Each side of a delivery robot is a thin formed ABS shell, which needs a hidden fixing along its upper edge to a level metal sheet. The sheet has two M4 threads 170 mm apart along the side; the shell's inner face stands 10 mm outboard of each and bows to 11 mm between them. Fittings on the sheet leave room for 15 mm inboard of the screw line, 28 mm ahead of the front screw, 48 mm behind the rear one and 30 mm upward. A person leaning on the robot may push or pull the shell with 140 N, the outside must show no fastener, and both sides together take 400 a year.

A formed shell has no bosses, so something has to be cemented into it. A rail spreads the joint along the shell and also keeps its edge straight, which two separate blocks would not do.

The rail is routed from 8 mm ABS plate, the same plastic as the shell, so that solvent cement bonds the two. It is 194 mm long and reaches 12 mm past each screw. The outer edge follows the shell's bow with 0.1 mm for the cement. That is about 1,550 mm² of joint, and 140 N loads it with less than 0.1 MPa.

It reaches 7 mm inboard of the screw line, well clear of the fittings, and leaves almost 5 mm of plastic beside each 4.5 mm hole. Left and right rails are the same piece, turned over.

CAD program (FreeCAD, mm):

```python
"""Side rail."""

import math
import FreeCAD as App
import Part
from FreeCAD import Vector

RAIL_T = 8  # ABS rails that are bonded into the covers
SIDE_PEGS = [(189, -70), (189, 100)]
SIDE_INNER = [(199.433, -82), (200.179, 15), (199.188, 112)]  # inside of the side shell at the rail, less the glue line


def side_rail_outline():
    (x, front), (_, back) = SIDE_PEGS
    x, front, back = x - 7, front - 12, back + 12
    radius = 3
    mid = radius * (1 - math.sqrt(0.5))  # from a corner to the middle of its arc, along x and y

    inner = [Vector(px, py, 0) for px, py in SIDE_INNER]
    bow = Part.BSplineCurve()
    bow.interpolate(inner)

    front_in, front_up = Vector(x + radius, front, 0), Vector(x, front + radius, 0)
    back_in, back_down = Vector(x + radius, back, 0), Vector(x, back - radius, 0)
    return Part.Wire([
        Part.LineSegment(front_in, inner[0]).toShape(),
        bow.toShape(),
        Part.LineSegment(inner[-1], back_in).toShape(),
        Part.Arc(back_in, Vector(x + mid, back - mid, 0), back_down).toShape(),
        Part.LineSegment(back_down, front_up).toShape(),
        Part.Arc(front_up, Vector(x + mid, front + mid, 0), front_in).toShape(),
    ])


def make_side_rail():
    """Bonded into a side shell, and screwed onto the metal sheet, whose top is z = 0. Drawn for the right side: x runs outboard from the robot's middle, and y to the rear."""
    rail = Part.Face(side_rail_outline()).extrude(Vector(0, 0, RAIL_T))
    holes = [Part.makeCylinder(4.5 / 2, RAIL_T + 2, Vector(x, y, -1)) for x, y in SIDE_PEGS]
    return rail.cut(holes)


result = make_side_rail()
Part.show(result)
```
